A hollow toy block is open at its 60 x 26 mm long face. This piece closes it and is itself a flat seat for other blocks. Datum: middle of the seat, x along the 60, z inward.

- Shell: rim at z = 1.5, walls 1.7 thick, ends sloping in at 60 degrees. The two close along a line 29 degrees off z, leaning to -x.
- One 8 mm, 2 g ball magnet sits behind the seat's middle, its pole within 1 mm of the outside. A second sits behind the +x end at (18.3, 0, 10.6); the shell covers its pole and top, this piece holds the rest. Both must turn freely.
- A 7 mm lace tube lies on the line from (-24, -8.8, 0) along (0.82, 0.36, 0.45). It starts 10 mm up that line, its end slanted 20 degrees. A 3.5 mm lace passes; water stays out.
- Thumb press 110 N; drop from 850 mm.
- 60,000 a year.

The seat must be flat and watertight, and must cage two loose balls, one of them well above it. At 60,000 a year I mould it in ABS and weld it to the shell. An energy director 0.3 mm high runs round the rim, and a spigot 1.5 mm high locates the lid with 0.15 mm play.

The piece lies aslant in its mould, along the 29 degree closing line. A side core square to that draw then forms the lace hole, 4.0 mm at its least. A sleeve carries the hole up to the slanted tube end.

The floor is 1.7 mm, thinned to 0.8 over the seat's ball to keep the pull. The far ball stands between two 1 mm cheeks tied by a back wall. In a drop it strikes them at about √(2 × 9.81 × 0.85) = 4.1 m/s, so the back corners have a 3 mm inside radius, and a buttress runs from each cheek to 0.15 mm from the shell's side wall.

The part in CadQuery (millimetres):

```python
"""Block lid."""

from math import radians, sin, sqrt, tan
import cadquery as cq

SIDE = 30.0                                   # edge of the hexagon that two blocks make
DEPTH = SIDE * sin(radians(60))               # a block's long face to its short face
THICK = 26.0
EDGE_R = 1.5
DRAFT = 0.6                                   # degrees; blocks and wedges have it outside only on the sides that never mate
WALL = 1.7                                    # blocks, wedges and seats: 21 MPa under a thumb's 110 N
RIB, INSIDE_R, ROOT_R = 1.0, 0.5, 0.4
PLAY, LEAD_IN = 0.15, 0.3                     # on each side, between the pieces of one module
BOND = 0.05                                   # glue line that fixes and seals each end of a liner
SPIGOT_H, SPIGOT_W = 1.5, 1.2                 # locates a lid
SPIGOT_LEAN, BLOCK_SPIGOT_LEAN = 3, 33        # degrees, its inner faces; the block's ends follow its draw
DIRECTOR_W, DIRECTOR_H, DIRECTOR_LEAN = 0.6, 0.3, 40  # energy director: melts into the other piece
OVERRUN = 1.0                                 # how far a feature runs on into its neighbour
BALL = 8.0                                    # N52, in blocks and legs: two balls 9.6 apart pull with 6.8 N
SKIN = 0.8
BALL_PLAY = 0.4                               # lets a ball turn its poles to any neighbour
BOSS_WALL = 1.1
POCKET = BALL + BALL_PLAY
POCKET_IN = SKIN + POCKET / 2
BOSS_D = POCKET + 2 * BOSS_WALL
CHEEK_PITCH = POCKET + 2 * PLAY + RIB         # the two ribs beside a ball
CAGE_LIP, CAGE_L, BOSS_H = 2.0, 12.0, 11.0    # how far they reach past its centre, their length, and a saddle's
CAGE_R = 3.0                                  # inside, between a cheek and the back wall
TUBE_OD = 7.0
BLOCK = (2 * SIDE, DEPTH, 60)                 # length of the main face, height, flank angle
BORE_MOUTH = (-24, -8.8, 0)                   # on the long face; set in from the corner to clear the weld
BLOCK_WAIST = 4.0                             # the bore's least diameter; that mouth widens from it to 4.3
LIP_R = 0.25                                  # blunts that mouth's feather edge
BORE_RISE, BORE_CROSS = 29, 21                # degrees off the long face, and off the flat sides
TUBE_FROM = 10.0
SCARF = 20                                    # degrees: its ends slant, so that closing the lid shuts both glue lines
SKIRT_H, SKIRT_FLARE = 13.0, 1.0              # under the sleeves at its ends
DIRECTOR_OUT = 0.3                            # at the blunt flank, where the ball's groove narrows the shell's rim


def up(distance):
    """A shift along z."""
    return cq.Location((0, 0, distance))


def turn(axis, angle):
    """A turn about an axis through the origin."""
    return cq.Location((0, 0, 0), axis, angle)


X, Y, Z = (1, 0, 0), (0, 1, 0), (0, 0, 1)
FLIP = turn(X, 180)
SEAM = up(EDGE_R)                             # lid to shell, where the rounded edge ends


def block_face(angle):
    """The middle of one of a block's small faces; z is the outward normal."""
    return turn(Y, angle) * up(DEPTH)


DRAW = turn(Y, -BORE_RISE)  # a block's moulds open square to its bore, and its ribs and bosses lean that way
BLOCK_BORE = cq.Location(BORE_MOUTH) * DRAW * turn(Z, BORE_CROSS) * cq.Location(cq.Plane.named("YZ"))  # z along the bore, y along the draw
SHARP_MOUTH = BLOCK_BORE * up(TUBE_FROM + 2 * OVERRUN) * FLIP
LINER_END = BLOCK_BORE * up(TUBE_FROM) * FLIP * turn(X, -SCARF)  # sharp; z outward


def beyond(location):
    """All the room on the +z side of a location."""
    return cq.Workplane(cq.Plane(location)).rect(8 * SIDE, 8 * SIDE).extrude(8 * SIDE)


def prism(shape, inset=0.0):
    """A block or wedge with rounded edges; with an inset, the room inside it, open at the main face."""
    length, height, flank = shape
    slope = tan(radians(flank))
    half, top = length / 2 - inset / sin(radians(flank)), height - inset
    crown = [(half - top / slope, top), (top / slope - half, top)] if half * slope > top + EDGE_R else [(0, half * slope)]
    side = THICK / 2 - inset
    side_top = side - 2 * SIDE * tan(radians(DRAFT))
    across = (
        cq.Workplane("YZ")
        .polyline([(-side, 0), (side, 0), (side_top, 2 * SIDE), (-side_top, 2 * SIDE)])
        .close()
        .extrude(length, both=True)
    )
    body = (
        cq.Workplane("XZ")
        .polyline([(-half, 0), (half, 0), *crown])
        .close()
        .extrude(THICK, both=True)
        .intersect(across)
    )
    if inset:
        return body.edges("not <Z").fillet(INSIDE_R)
    return body.edges().fillet(EDGE_R)


def prism_lid(shape, end_lean=SPIGOT_LEAN, director_out=0.0):
    """The main face of a block or wedge, with the spigot that enters the shell and the energy director round it."""
    spigot = prism(shape, WALL + PLAY).intersect(
        cq.Workplane("XY", origin=(0, 0, EDGE_R)).rect(4 * SIDE, 4 * SIDE).extrude(SPIGOT_H)
    )
    top = spigot.faces(">Z").val().BoundingBox()

    def opening(down):
        return (
            top.xlen - 2 * (SPIGOT_W + down * tan(radians(end_lean))),
            top.ylen - 2 * (SPIGOT_W + down * tan(radians(SPIGOT_LEAN))),
        )

    deep = EDGE_R + SPIGOT_H - WALL
    window = (
        cq.Workplane("XY", origin=(0, 0, WALL))
        .rect(*opening(deep))
        .workplane(offset=deep + OVERRUN)
        .rect(*opening(-OVERRUN))
        .loft(ruled=True)
        .edges("not >Z")
        .fillet(ROOT_R)
    )
    spigot = spigot.faces(">Z").edges().chamfer(LEAD_IN).cut(window)

    lid = prism(shape).cut(beyond(SEAM))
    size = lid.val().BoundingBox()

    def outline(inset):
        return (
            cq.Sketch()
            .rect(size.xlen + director_out - 2 * inset, size.ylen - 2 * inset)
            .vertices()
            .fillet(EDGE_R - inset)
        )

    def frustum(inset, top_inset):
        return (
            cq.Workplane("XY", origin=(director_out / 2, 0, EDGE_R))
            .placeSketch(outline(inset), outline(top_inset).moved(up(DIRECTOR_H)))
            .loft(ruled=True)
        )

    lean = DIRECTOR_H * tan(radians(DIRECTOR_LEAN))
    outer, inner = (WALL - DIRECTOR_W) / 2, (WALL + DIRECTOR_W) / 2
    director = frustum(outer, outer + lean).cut(frustum(inner, inner - lean))
    return lid.union(director).union(spigot)


def pocket():
    """A round-bottomed, drafted hole for a ball: centred on the ball, open toward +z."""
    r = POCKET / 2
    return (
        cq.Workplane("XZ")
        .moveTo(r, 0)
        .threePointArc((r * sqrt(0.5), -r * sqrt(0.5)), (0, -r))
        .lineTo(0, DEPTH)
        .lineTo(r + DEPTH * tan(radians(DRAFT)), DEPTH)
        .close()
        .revolve(360, (0, 0), (0, 1))
        .val()
    )


def channel_section(z, grow):
    """The outline of the ribs round a ball at one height, thickened by the draft on every side."""
    outer, inner = (CHEEK_PITCH + RIB) / 2, (CHEEK_PITCH - RIB) / 2
    end = CAGE_L - outer + grow
    rib = RIB / 2 + grow
    back = grow - inner
    half = [                                  # x, y, corner radius
        (end, rib, 0),
        (back, rib, INSIDE_R - grow),
        (back, inner - grow, CAGE_R - grow),
        (end, inner - grow, 0),
        (end, outer + grow, 0),
        (rib, outer + grow, INSIDE_R - grow),
        (rib, THICK / 2 + grow, 0),
        (-rib, THICK / 2 + grow, 0),
        (-rib, outer + grow, INSIDE_R - grow),
        (-outer - grow, outer + grow, CAGE_R + RIB + grow),
    ]
    corners = half + [(x, -y, r) for x, y, r in reversed(half)]
    points = [cq.Vector(x, y, 0) for x, y, _ in corners]
    path = cq.Workplane("XY", origin=(0, 0, z)).moveTo(points[0].x, points[0].y)
    for i in range(1, len(corners)):
        corner, r = points[i], corners[i][2]
        if r == 0:
            path = path.lineTo(corner.x, corner.y)
            continue
        before = (points[i - 1] - corner).normalized() * r
        after = (points[(i + 1) % len(points)] - corner).normalized() * r
        start, stop = corner + before, corner + after
        middle = corner + (before + after) * (1 - sqrt(0.5))
        path = path.lineTo(start.x, start.y).threePointArc((middle.x, middle.y), (stop.x, stop.y))
    return path.close().val()


def channel():
    """Two cheeks and a cradle round a ball at the origin, tied by a back wall. Against the ball's knock in a fall,
    a buttress leads from each cheek to the block's side wall.
    The mating face lies toward +x; the ribs start a lip before the ball and run along +z into the wall."""
    return cq.Solid.makeLoft(
        [
            channel_section(-CAGE_LIP, 0.0),
            channel_section(DEPTH - CAGE_LIP, DEPTH * tan(radians(DRAFT))),
        ],
        True,
    )


def mouth(start, diameter):
    """A hole that is drafted for its core, such as one end of a stringing bore: from that place outward."""
    length = 2 * SIDE
    return cq.Solid.makeCone(diameter / 2, diameter / 2 + length * tan(radians(DRAFT)), length).moved(start)


LONG_FACE = FLIP
BLUNT_FLANK = block_face(60)


def in_draw(face):
    """At the pocket behind one of a block's faces, with z along the draw."""
    return cq.Location((face * up(-POCKET_IN)).toTuple()[0]) * DRAW


def sleeve(liner_end):
    """The block's bore beyond one end of its liner, whose y points to the wall that carries it:
    round toward the inside of the block, skirted down to that wall so that it draws."""
    r = TUBE_OD / 2
    start = liner_end * turn(X, SCARF) * up(-r * tan(radians(SCARF)))
    return (
        cq.Workplane(cq.Plane(start * up(-OVERRUN)))
        .moveTo(-r, 0)
        .threePointArc((0, -r), (r, 0))
        .lineTo(r + SKIRT_FLARE, SKIRT_H)
        .lineTo(-r - SKIRT_FLARE, SKIRT_H)
        .close()
        .extrude(DEPTH)
        .intersect(beyond(start * cq.Location((0, r, 0)) * turn(X, -DRAFT)))
        .intersect(beyond(liner_end * up(BOND)))
    )


def saddle(face):
    """The boss of the ball behind a face, on the lid, cored down to the wall; it helps to clasp the liner."""
    foot = in_draw(face) * up(-BOSS_H)
    boss = cq.Solid.makeCone(BOSS_D / 2 + 2 * BOSS_H * tan(radians(DRAFT)), BOSS_D / 2, 2 * BOSS_H).moved(foot)
    return (
        cq.Workplane(obj=boss)
        .cut(mouth(foot, POCKET - PLAY))
        .intersect(beyond(cq.Location(BORE_MOUTH) * DRAW * FLIP * up(RIB)))
        .cut(cq.Workplane(cq.Plane(BLOCK_BORE)).circle(TUBE_OD / 2 + PLAY).extrude(2 * SIDE))
    )


inside = (
    cq.Workplane(obj=channel().moved(in_draw(BLUNT_FLANK) * FLIP))
    .cut(pocket().moved(in_draw(BLUNT_FLANK)))
    .union(sleeve(LINER_END))
    .union(saddle(LONG_FACE))
    .intersect(prism(BLOCK, WALL + PLAY))
    .intersect(beyond(SEAM))
)
lip = cq.Plane(in_draw(BLUNT_FLANK) * up(CAGE_LIP))
rim = sorted(
    inside.edges().filter(lambda edge: abs(lip.toLocalCoords(edge.Center()).z) < 1e-5).vals(),
    key=lambda edge: edge.Center().y,
)
inside = inside.newObject([rim[0], rim[-1]]).chamfer(LEAD_IN)  # leads the two buttresses into the shell

# the room that a block's ball takes out of a wall
dimple = cq.Workplane(cq.Plane(in_draw(LONG_FACE) * turn(X, 90))).sphere(POCKET / 2)

lid = (
    prism_lid(BLOCK, BLOCK_SPIGOT_LEAN, DIRECTOR_OUT)
    .union(inside)
    .cut(dimple)
    .cut(mouth(SHARP_MOUTH, BLOCK_WAIST))
)
lid = lid.faces("<Z").edges("%ELLIPSE").fillet(LIP_R)

result = lid
```
